Design the water cannon's moving bend: water enters sideways on the elevation axis and leaves forwards to the nozzle. 60 a year.

Datum on the elevation axis; x forwards, y left, z up.
- Swivel, from the right: face at y = −3, collar 130 across, nose 90 x 10 with O-ring, twelve 6.6 holes on a 110 circle.
- Swivel's housing, which stands still while the bend swings past it from 30° down to 90° up: begins at y = −16 and reaches 117 from the elevation axis.
- Nozzle: face at x = 195, centred on y = 8, flange 114, nose 90 x 10 with O-ring, six 6.6 holes on a 102 circle. A star 20 thick and 89.6 across sits behind the nose.
- Sight bracket: holes at x = ±18, y = 54, z = 92.
- M10 gauge: x = 168, y = 14, z = 62.
- Actuator foot: 66 from the jet's axis, 65° from straight down towards the swivel, holes at x = 155 and 175.

Bore 80. Test pressure 16 bar, jet thrust 4.5 kN, actuator 900 N. Outdoors, dirty water.

A bend with a curved waterway and five mounting faces suits a sand casting in A356 round one core. Both ports, the slanted actuator pad and a patch of the neck are then milled, and the outside is powder-coated with the seats masked.

The bulb is taller than the bore, about 138 x 96 mm inside. That is roughly 10,400 mm² against 5,000 in the 80 mm bore, so water turns the corner at half speed. Its wall is 7 mm and thickens towards the spout. The 16 bar test must prove it.

Left as cast, the neck would pass the corner of the swivel's housing by less than 1 mm, and a sand casting can be further out than that, so it could rub or jam. The neck is therefore milled back to y = −14 out to 120 mm from the elevation axis, in one setting with the swivel's port. That gives a gap of 2 mm and leaves about 6.3 mm of wall at the thinnest.

Behind the swivel's collar the metal is solid for 21 mm. The blind M6 holes end 16.5 deep, which leaves 4.5 mm to the water. At the spout 16 bar pushes with 10.2 kN, or 1.7 kN on each M6 screw.

Both seats are bored 90.1 with a 1 mm lead-in for the O-rings. The spout's seat is 30 deep, to take the star and the nose.

CAD program (build123d, mm):

```python
"""Elbow."""

from math import cos, radians, sin, tan
from build123d import *

BORE = 80
SPIGOT_D = 90
SWIVEL_H = 61
SWIVEL_HOLES = range(15, 360, 30)  # angles of the screws in the swivel's collar
COLLAR_D, COLLAR_T, COLLAR_PCD, NOSE_L = 130, 12, 110, 10
COLLAR_BOSS = 21  # the elbow is solid this deep behind the swivel's collar, so that a wall stays between its screws' holes and the water
COLLAR_Z = SWIVEL_H + 1
SEAL_LEAD = 1
RISER_FACE = 77
CAST_WALL = 7
ELBOW_FACE, JET_Y, SPOUT_X, SPOUT_D, SPOUT_PCD, SPIDER_T = RISER_FACE - COLLAR_Z - COLLAR_T, 8, 195, 114, 102, 20
ELBOW_ROWS = [(0, 55, 55, 76), (35, 55, 55, 74), (70, 51, 54, 68), (105, 41, 53, 60), (140, 25, 53, 55), (170, 12, 53, 53), (190, JET_Y, 53, 53)]  # along the jet, middle, half width, half height
HOOD_PAD, GAUGE_PAD, ACTUATOR_PAD = (0, 54, 92), (168, 14, 62), (165, JET_Y, 66)
ACTUATOR_STOCK = 2.5
ACTUATOR_TURN = 65
SPOUT_BOSS = (44, 40)  # length at full diameter round the star's seat, and length of the cone behind it
NECK_CUT_D, NECK_CUT_Y = 240, -14  # round the elevation axis the neck is milled back to this y, so that it swings clear of the swivel's housing
PITCH = {3: 0.5, 4: 0.7, 5: 0.8, 6: 1, 8: 1.25, 10: 1.5, 12: 1.75, 16: 2}
X, Y, Z = Vector(1, 0, 0), Vector(0, 1, 0), Vector(0, 0, 1)
ABOVE = (Align.CENTER, Align.CENTER, Align.MIN)


def put(at, z=Z, x=None):
    """A place with its z axis along z."""
    return Plane(at, x_dir=x, z_dir=z).location


def polar(d, angles):
    return [(d / 2 * cos(radians(a)), d / 2 * sin(radians(a))) for a in angles]


def spaced(count, first=0):
    return [first + 360 * k / count for k in range(count)]


def outline(points, plane=Plane.XY, radius=0):
    """A sketch of a polygon, with rounded corners if a radius is given."""
    with BuildSketch(plane) as sketch:
        with BuildLine():
            Polyline(*points, close=True)
        make_face()
        if radius:
            fillet(sketch.vertices(), radius)
    return sketch.sketch


def prism(points, low, high, plane=Plane.XY, radius=0, mode=Mode.ADD):
    extrude(outline(points, plane.offset(low), radius), amount=high - low, dir=plane.z_dir, mode=mode)


def oblong(length, width, x=0, y=0):
    return [(x + a * length / 2, y + b * width / 2) for a, b in ((-1, -1), (1, -1), (1, 1), (-1, 1))]


def rod(d, low, high, at=(0, 0), plane=Plane.XY, mode=Mode.ADD):
    with Locations(plane.location * Pos(*at, low)):
        Cylinder(d / 2, high - low, align=ABOVE, mode=mode)


def drill(places, way, d, depth):
    """Holes that start at the places and run along way."""
    with Locations(*[put(at, way) for at in places]):
        Cylinder(d / 2, depth, align=ABOVE, mode=Mode.SUBTRACT)


def tap(places, way, d, depth):
    """Blind threads; the core hole runs three pitches further and ends in the drill's point."""
    core, bottom = (d - PITCH[d]) / 2, depth + 3 * PITCH[d]
    with BuildPart() as hole:
        revolve(outline([(0, 0), (d / 2, 0), (d / 2, depth), (core, depth), (core, bottom), (0, bottom + core / tan(radians(59)))], Plane.XZ), Axis.Z)
    with Locations(*[put(at, way) for at in places]):
        add(hole.part, mode=Mode.SUBTRACT)


def seal_seat(plane, d, depth):
    """A bore along the plane's z axis, with a lead-in for an O-ring."""
    section = outline([(0, 0), (d / 2 + SEAL_LEAD, 0), (d / 2, SEAL_LEAD), (d / 2, depth), (0, depth)], Plane(plane.origin, x_dir=plane.x_dir, z_dir=-plane.y_dir))
    revolve(section, Axis(plane.origin, plane.z_dir), mode=Mode.SUBTRACT)


ELBOW_PORT = Plane((0, -ELBOW_FACE, 0), x_dir=X, z_dir=Y)
ELBOW_SPOUT = Plane((SPOUT_X, JET_Y, 0), x_dir=Y, z_dir=X)
ACTUATOR_SIDE = Pos(Y=JET_Y) * Rot(X=-ACTUATOR_TURN)
ACTUATOR_FOOT = Plane(ACTUATOR_SIDE * Pos(ACTUATOR_PAD[0], 0, -ACTUATOR_PAD[2]))


def elbow_loft(wall=0):
    """The elbow's bulb and spout through elliptic sections, or with wall the room inside."""
    _, middle, width, height = ELBOW_ROWS[0]
    dome = [(-(72 - wall) * cos(radians(a)), middle, (width - wall) * sin(radians(a)), (height - wall) * sin(radians(a))) for a in (8, 20, 35, 50, 70)]
    with BuildPart(mode=Mode.PRIVATE) as body:
        for x, y, half_width, half_height in dome + [(x, y, w - min(2 * wall, wall + x * wall / 180), h - min(2 * wall, wall + x * wall / 180)) for x, y, w, h in ELBOW_ROWS]:
            with BuildSketch(Plane((x, y, 0), x_dir=Z, z_dir=X)):
                Ellipse(half_height + 0.2, half_width)
        loft()
    return body.part


def pad(at, length, width, way):
    x, y, height = at
    loft([outline(oblong(length + 12, width + 12, x, y), Plane.XY.offset(way * (height - 32)), width / 2 + 5), outline(oblong(length, width, x, y), Plane.XY.offset(way * height), width / 2 - 1)])


def actuator_pad():
    """A slanted pad, with stock to face it true to the spout; its flank runs on to the parting, so that it draws."""
    near, far = [tuple(ACTUATOR_FOOT.from_local_coords((0, side * 11, -ACTUATOR_STOCK)))[1:] for side in (-1, 1)]
    with BuildPart(mode=Mode.PRIVATE) as boss:
        prism([(JET_Y - 25, -46), far, near, (near[0] - 1, 0), (JET_Y - 42, 34)], 0, SPOUT_X, Plane.YZ)
        prism([(ACTUATOR_PAD[0] + side * (23 - abs(z) / 25), side * z) for side in (-1, 1) for z in (-50, 0, 50)], -COLLAR_D, COLLAR_D, Plane.XZ, mode=Mode.INTERSECT)
    return boss.part


def elbow_body(stock=0):
    """The elbow's outside before it is machined; stock lies on its two ends."""
    with BuildPart(mode=Mode.PRIVATE) as body:
        add(elbow_loft())
        rod(COLLAR_D, -stock, 50, plane=ELBOW_PORT)
        revolve(outline([(SPOUT_X + stock, JET_Y), (SPOUT_X + stock, JET_Y + SPOUT_D / 2), (SPOUT_X - SPOUT_BOSS[0], JET_Y + SPOUT_D / 2), (SPOUT_X - sum(SPOUT_BOSS), JET_Y + 18), (SPOUT_X - sum(SPOUT_BOSS), JET_Y)]), Axis((0, JET_Y, 0), X))
        pad(HOOD_PAD, 60, 24, 1)
        pad(GAUGE_PAD, 22, 22, 1)
        add(actuator_pad())
    return body.part


def elbow_room(beyond=0):
    """The elbow's waterway as cast."""
    with BuildPart(mode=Mode.PRIVATE) as room:
        add(elbow_loft(CAST_WALL))
        rod(COLLAR_D + 2, -10, COLLAR_BOSS, plane=ELBOW_PORT, mode=Mode.SUBTRACT)
        rod(BORE, -beyond, 55, plane=ELBOW_PORT)
        rod(BORE + 2, -36, beyond, plane=ELBOW_SPOUT)
    return room.part


with BuildPart() as elbow:
    add(elbow_body())
    add(elbow_room(1), mode=Mode.SUBTRACT)
    rod(NECK_CUT_D, -30, NECK_CUT_Y + ELBOW_FACE, plane=ELBOW_PORT, mode=Mode.SUBTRACT)
    seal_seat(ELBOW_PORT, SPIGOT_D + 0.1, NOSE_L + 1)
    seal_seat(ELBOW_SPOUT.reverse(), SPIGOT_D + 0.1, NOSE_L + SPIDER_T)
    tap([ELBOW_PORT.from_local_coords(at) for at in polar(COLLAR_PCD, SWIVEL_HOLES)], Y, 6, 12)
    tap([ELBOW_SPOUT.from_local_coords(at) for at in polar(SPOUT_PCD, spaced(6))], -X, 6, 13)
    tap([(HOOD_PAD[0] + x, *HOOD_PAD[1:]) for x in (-18, 18)], -Z, 6, 11)
    prism(oblong(60, 40), -2 * ACTUATOR_STOCK, 0, ACTUATOR_FOOT, mode=Mode.SUBTRACT)
    tap([ACTUATOR_FOOT.from_local_coords((x, 0)) for x in (-10, 10)], ACTUATOR_FOOT.z_dir, 6, 10)
    drill([GAUGE_PAD], -Z, 10, 26)

result = elbow.part
```
